Background: a tug's bumper, about 2 kg, must come off for repair. It is held at each side wall by a small support, which this part provides. Pushes from an obstacle go straight into the walls' front edges.

Requirements, from the wall's inner face and the bumper cover's front face:
1. The cover is 3 thick. Its underside is 89 above the ground, and it bends down at the front with an inner radius of 3.
2. Two M5 × 10 screws come down through the cover, 14 and 32 from the wall and 17 behind the front face.
3. A stiffening bar's end stands 45.5 from the wall.
4. The same part must serve left and right.
5. 400 a year.

A flat plate welded to the wall is enough for 2 kg. It is laser cut from 6 mm S235 and tapped M5 twice. Six millimetres gives 7.5 turns of thread, so no nut has to be held under the bumper.

The plate is 43 long, which leaves 2.5 to the stiffening bar and 8.5 of metal beyond the hole farther from the wall. It is 22 wide and centred on the screws, so its front edge lies 6 behind the cover's face. That is exactly where the cover's inner bend ends, and the cover can lie flat. Because it is symmetrical about the line of screws, one part turned round fits the other side.

CAD program (OpenSCAD, mm):

```openscad
// Lip tab, as it sits on the left wall.
//
// x = 0 is the wall's inner face, y = 0 the line of screws, 17 behind the cover's front face, and z = 0 the plate's underside.

$fn = 96;

WALL = 4;
PAD = 6;
HALF = 180;
INNER = HALF - WALL;
LIP_SCREWS = [for (s = [-1, 1], x = [144, 162]) [s * x, 17]];
TAB_L = 43;
TAB_W = 22;
TAB_HOLES = [for (p = LIP_SCREWS) if (p[0] > 0) [p[0] - INNER, 0]];

// Round holes, to be cut from a sketch.
module holes(places, d) {
    for (p = places)
        translate(p) circle(d = d);
}

linear_extrude(PAD)
    difference() {
        translate([-TAB_L, -TAB_W / 2]) square([TAB_L, TAB_W]);
        holes(TAB_HOLES, 5);
    }
```
